Needed: 240 short shafts a year that carry a chain sprocket on the output of a hollow-shaft gearbox, below a carton conveyor. Take the chain's plane as zero and count toward the gearbox. The sprocket's bore reaches from -4 to 24 mm, and the gearbox's bore from 67 to 171 mm; both are 25 mm with an 8 mm keyway. Nothing supports the shaft beyond the gearbox. A chain guard's inner wall stands at -17 mm. The peak torque is 60 N m at about 68 rpm, and the sprocket's pitch radius is 38.6 mm. The surroundings are dry, with daily wiping.

The sprocket hangs free, so bending decides. At peak torque the chain pulls with 60 / 0.0386 = 1,555 N. At the mouth of the gearbox, 67 mm away, that makes 104 N m, or 68 MPa in a 25 mm shaft. Torsion adds 20 MPa, for about 76 MPa combined. 304 carries this and resists the wiping.

The shaft is a single diameter, 177 mm long, faced from bar and ground centreless. It begins at -6 mm, just outside the sprocket and 11 mm from the guard, and ends flush with the gearbox's bore at 171 mm.

Two keyseats, 25 x 8 mm and 4 mm deep, are centred at 11 and 125 mm. Each key has 17 mm of straight flank standing 3 mm high. At peak it is pressed with about 94 MPa, so a short key is enough. Chamfers of 1 mm help the shaft into both bores.

The model, in CadQuery:

```python
"""Motor shaft."""

import cadquery as cq

RIGHT = (1, 0, 0)
UP = (0, 0, 1)
HALF = 275  # from a lane's middle to the outside of its side plates
SHAFT_D = 25
KEY_W = 8
KEY_SEAT = 4
KEY_L = 25
GEAR_HALF = 46
SPACER_L = 45
LANE_Y = 425
CHAIN_Y, CHAIN_KEY = 116, 11
BED_MOTOR_Y = LANE_Y - HALF + SPACER_L + GEAR_HALF

# ends, and the middles of the keys
start, end = -6, BED_MOTOR_Y + GEAR_HALF - CHAIN_Y
middles = (CHAIN_KEY, BED_MOTOR_Y - CHAIN_Y)

bar = (
    cq.Workplane("XY", origin=(0, 0, start))
    .circle(SHAFT_D / 2)
    .extrude(end - start)
    .edges("%CIRCLE")
    .chamfer(1)
)
keys = (
    cq.Workplane(cq.Plane((SHAFT_D / 2 - KEY_SEAT, 0, 0), UP, RIGHT))
    .pushPoints([(z, 0) for z in middles])
    .slot2D(KEY_L, KEY_W)
    .extrude(KEY_SEAT)
)

result = bar.cut(keys)
```
